- Hangs one side of a seat frame from the head of a lifting jack.
- Datum: centre of the head's flat top.
- Head: M6 nuts at 8 mm to each side and 40 mm fore and aft.
- Seat frame: 25.4 mm square tube running fore and aft, corner radius 3.5 mm. Its outer face is 68.3 mm inboard, its underside 106.6 mm below the datum.
- An equipment box stands flat on top, over the head screws, held by M5 screws at 33 mm to each side and 18 mm fore and aft.
- Two limit switches face the jack, on M2 screws: at 51.9 and 61.4 mm along, 20.5 mm down; and at −14.2 mm along, 60.4 and 69.9 mm down.
- Load: 760 N.
- Damp rooms.
- Quantity: 40 a year, the same part for left and right.

The load must step 68 mm sideways and 100 mm down. A single bent plate does that, and its hanging leg gives the limit switches a flat mounting.

In 6.35 mm S235, 140 mm long, bending at the inner head screws, less their countersinks, is 760 N × 73 mm / 758 mm³ = 73 MPa, so mild steel is ample. The leg lies against the tube's outer face and ends 6 mm above its underside. That keeps the weld on the flat, clear of the tube's rounded corner.

The top reaches 42 mm outboard, which covers the box's outer screws. The head screws are countersunk so that the box sits flat over them. The M5 and M2 holes are tapped in the plate, so nothing needs holding from behind.

The blank is laser-cut and bent once. All holes are drilled in a jig after the frame is welded, so that weld shrinkage does not shift the frame on the jacks. The frame is then painted against the damp, with the tapped holes plugged.

CAD program (OpenSCAD, mm):

```openscad
// Hanger. The origin is on the jack's head; x points outward.

$fn = 96;
eps = 0.01;

SIDES = [1, -1];
ENDS = SIDES;
CORNERS = [for (side = SIDES, end = ENDS) [side, end]];
PLATE = 6.35;  // thickness of the stock plate
PLATE_BEND = 8;
M6_CLEAR = 6.6;
JACK_X = 274;  // middle of each jack
FOOT_Z = 51;  // the jack's foot pivots, above the floor
PIVOT_Y = 20;  // half the distance between two meshing arms
ARM_L = 232;  // pivot to knee; the arms still slope 7 degrees where the lower switches stop them
// between the knees: as it stands, and at the hard stops, with the seat at 91 and 501; the switches stop it at 99 and 500
SPAN = 291;
SPAN_LOW = 501.5;
SPAN_TOP = 110;

function arm_angle(span) = acos((span / 2 - PIVOT_Y) / ARM_L);

KNEE_Z = FOOT_Z + ARM_L * sin(arm_angle(SPAN));
HEAD_Z = 2 * KNEE_Z - FOOT_Z;
STRIKER_AT = 56;
STRIKER_D = 10;
HEAD_T = 3.42;
HEAD_RISE = 25.5;
HEAD_TOP = HEAD_Z + HEAD_RISE + HEAD_T;
HEAD_SCREWS = [for (x = [-8, 8], y = [-40, 40]) [x, y]];
SEAT_TOP = 433;
BOARD_T = 12;
COVER_T = 1;
SEAT_FOAM = 30;
CRADLE_TOP = SEAT_TOP - 2 * COVER_T - SEAT_FOAM - BOARD_T;
CRADLE_X = 193;
CRADLE = 25.4;
HANGER_L = 140;
HANGER_OUT = 42;
HANGER_R = 8;
HANGER_IN = CRADLE_X + CRADLE / 2 - JACK_X;
HANGER_DROP = HEAD_TOP - (CRADLE_TOP - CRADLE + 6);
BOX_SCREWS = [for (c = CORNERS) [c[0] * 33, c[1] * 18]];
SWITCH_PITCH = 9.5;
LEVER_HINGE = [-8.6, 7.6];
// its slope and where the striker bears, at the hard stop; the switch opens at 5 degrees, 1 mm of the striker's travel earlier, and the play between the meshing arms is 0.22 mm there
LEVER_PRESSED = 3;
LEVER_TOUCH = 28;

function polar(r, angle) = [r * cos(angle), r * sin(angle)];

// A limit switch on the hanger's leg, as [y, z], pressed by its striker at that span. The two switches face different arms.
function switch_place(span, lower) =
    let (
        arm = polar(STRIKER_AT, arm_angle(span)),
        y = PIVOT_Y + arm[0],
        z = HEAD_Z - HEAD_TOP - arm[1],
        striker = LEVER_HINGE + polar(LEVER_TOUCH, LEVER_PRESSED)
            + polar(STRIKER_D / 2 + 0.15, LEVER_PRESSED + 90),
        along = striker[0],
        above = striker[1]
    )
    lower ? [y - along, z + above] : [above - y, z + along];

SWITCH_SCREWS = concat(
    [for (s = SIDES) switch_place(SPAN_LOW, true) + [s * SWITCH_PITCH / 2, 0]],
    [for (s = SIDES) switch_place(SPAN_TOP, false) - [0, s * SWITCH_PITCH / 2]]
);

function bend_arc(r, from, to, steps = $fn / 4) =
    [for (i = [0:steps]) [PLATE_BEND, -PLATE_BEND] + polar(r, from + (to - from) * i / steps)];

// A plate whose top leg lies on z = 0 and whose other leg hangs down with its inner face at x = 0; the child is the top leg's outline.
module bent_plate(reach, drop, width) {
    intersection() {
        rotate([90, 0, 0])
            linear_extrude(width + 2 * eps, center = true)
                polygon(concat(
                    [[0, -drop]],
                    bend_arc(PLATE_BEND, 180, 90),
                    [[reach, 0], [reach, PLATE]],
                    bend_arc(PLATE_BEND + PLATE, 90, 180),
                    [[-PLATE, -drop]]
                ));
        translate([0, 0, -drop - eps])
            linear_extrude(drop + PLATE + 2 * eps)
                children();
    }
}

module hanger_outline() {
    hull() {
        translate([-PLATE - eps, -HANGER_L / 2])
            square([PLATE, HANGER_L]);
        for (end = ENDS)
            translate([HANGER_OUT - HANGER_IN - PLATE - HANGER_R, end * (HANGER_L / 2 - HANGER_R)])
                circle(HANGER_R);
    }
}

SINK_D = 13.6;  // for ISO 10642 M6

module countersunk_hole() {
    translate([0, 0, -eps])
        cylinder(h = PLATE + 2 * eps, d = M6_CLEAR);
    translate([0, 0, PLATE - SINK_D / 2])
        cylinder(h = SINK_D / 2 + eps, r1 = 0, r2 = SINK_D / 2 + eps);
}

module hanger() {
    difference() {
        translate([HANGER_IN + PLATE, 0, 0])
            bent_plate(HANGER_OUT - HANGER_IN, HANGER_DROP, HANGER_L)
                hanger_outline();
        for (p = HEAD_SCREWS)
            translate(p)
                countersunk_hole();
        for (p = BOX_SCREWS)
            translate([p[0], p[1], -eps])
                cylinder(h = PLATE + 2 * eps, r = 2.5);  // M5
        for (p = SWITCH_SCREWS)
            translate([HANGER_IN - eps, p[0], p[1]])
                rotate([0, 90, 0])
                    cylinder(h = PLATE + 2 * eps, r = 1);  // M2
    }
}

hanger();
```
